- Carries the turning axle of an 85 g solar robot with 89 mm wheels.
- Datum: middle of a 3 mm plywood plate, plus toward the drive pulley.
- It is held in a 3.2 mm hole through that plate.
- The axle is a stainless tube, 2.38 mm across.
- Thrust faces turn with the axle at +4.3 mm and −3.6 mm. They need about 0.3 mm of end play in all.
- The face at +4.3 is the floor of a 5 mm recess, whose mouth is at +2.8.
- Load: at most about 0.7 N across the axle, at up to 330 rpm in short bursts. The axle's running torque is 3 mN·m, and little of it may be lost.
- Dry use, indoors or out; a drop of oil at assembly.
- 50 a year.

Brass runs well against stainless steel with a little oil. Standard 1/8 inch tube comes with the right outside, 3.175 mm, and a 2.46 mm bore, so only the ends need turning.

The bore is 0.08 mm wider than the axle. Friction is about 0.12 × 0.7 N × 1.19 mm = 0.1 mN·m, a thirtieth of the running torque, so ball bearings would gain little.

The thrust faces stand 7.9 mm apart. A length of 7.6 mm leaves the 0.3 mm of end play and uses all the room there is. Length matters because the play lets the axle tilt by 0.08 / 7.6, which is 0.47 mm either way at the wheel's rim.

The outer edges have 0.15 mm chamfers, which lead the tube into its hole. The 0.025 mm left there is for glue.

The part in build123d (millimetres):

```python
"""Bearing tube. Its end away from the drive pulley is at z = 0, which lies at -3.45 from the middle of the plate; z runs toward the pulley."""

from build123d import *

BEARING_D, BEARING_BORE, BEARING_L = 3.175, 2.46, 7.6
TUBE_LEAD_IN = 0.15


def ring(outside, bore, length):
    with BuildPart() as part:
        with BuildSketch():
            Circle(outside / 2)
            Circle(bore / 2, mode=Mode.SUBTRACT)
        extrude(amount=length)
    return part.part


outside = BEARING_D
bore = BEARING_BORE
length = BEARING_L
edge = TUBE_LEAD_IN

with BuildPart() as part:
    add(ring(outside, bore, length))
    chamfer(part.edges().filter_by(GeomType.CIRCLE).sort_by(SortBy.RADIUS)[-2:], edge)

result = part.part
```
